The rotary table of a gear hobbing machine rests on a ring way, and this part, fixed under the table's foot, stops it from lifting. Heights count from the foot's lower face, a ring of 80 mm bore and 130 mm outside that can be drilled and tapped. A needle thrust bearing, 160 x 200 x 7 mm, lies between the part and the saddle's face at +7 mm, and its cage needs guiding from inside; the saddle's recess is 210 mm wide, and a bellows passes below at -13.5 mm. Cutting can pull up with 6 kN at 150 mm from the axis, which tips the table about the way's edge at 166 mm and loads the bearing's near side, at 90 mm, with 6 x 316 / 256 = 7.4 kN. Fitters must be able to set the preload and restore it as the way wears. We build 120 machines a year; expect oil.

The part has to hold the bearing up against the saddle in very little height, and be adjustable. I make it a disc of 202 mm with a raised ring, turned from C45 tube.

The disc is 12 mm thick, which leaves 1.5 mm above the bellows. Four M8 screws hold it, their 8 mm heads sunk 9 mm so that nothing hangs down. That leaves 3 mm under each head. If one screw took the whole 7.4 kN, the shear there would be 7,400 / (π x 13 x 3) = 60 MPa, which C45 carries.

The raised ring is 159.8 mm outside and guides the needle cage in its 160 mm bore. Inside it, a 134 mm recess clears the 130 mm foot. Grinding the seat in that recess lets the disc rise and tightens the bearing, so no shims are needed. The ring is 6.5 mm high, less than the 7 mm bearing, so it stays 0.5 mm clear of the saddle.

The part in CadQuery (millimetres):

```python
"""Retainer. Z = 0 is the table's top; the foot's lower face lies at Z = -225 mm."""

import cadquery as cq

TABLE_Z = 830
TABLE_BORE = 80
JOURNAL_D = 130
JOURNAL_FOOT_Z = 612
THRUST_D = (160, 200)
THRUST_T = 7
TABLE_FOOT = JOURNAL_FOOT_Z - THRUST_T - TABLE_Z
SCREWS = {8: (1.25, 9, 13, 6)}

flange = (
    cq.Workplane("XY", origin=(0, 0, TABLE_FOOT - 12))
    .circle((THRUST_D[1] + 2) / 2)
    .circle(TABLE_BORE / 2)
    .extrude(12)
)

# the spigot guides the needles' cage
spigot = (
    cq.Workplane("XY", origin=(0, 0, TABLE_FOOT))
    .circle((THRUST_D[0] - 0.2) / 2)
    .circle((JOURNAL_D + 4) / 2)
    .extrude(THRUST_T - 0.5)
)

result = (
    flange.union(spigot)
    .faces("<Z")
    .workplane(origin=(0, 0, 0))
    .polarArray(52, 45, 360, 4)
    .cboreHole(SCREWS[8][1], SCREWS[8][2] + 2, 9)
)
```
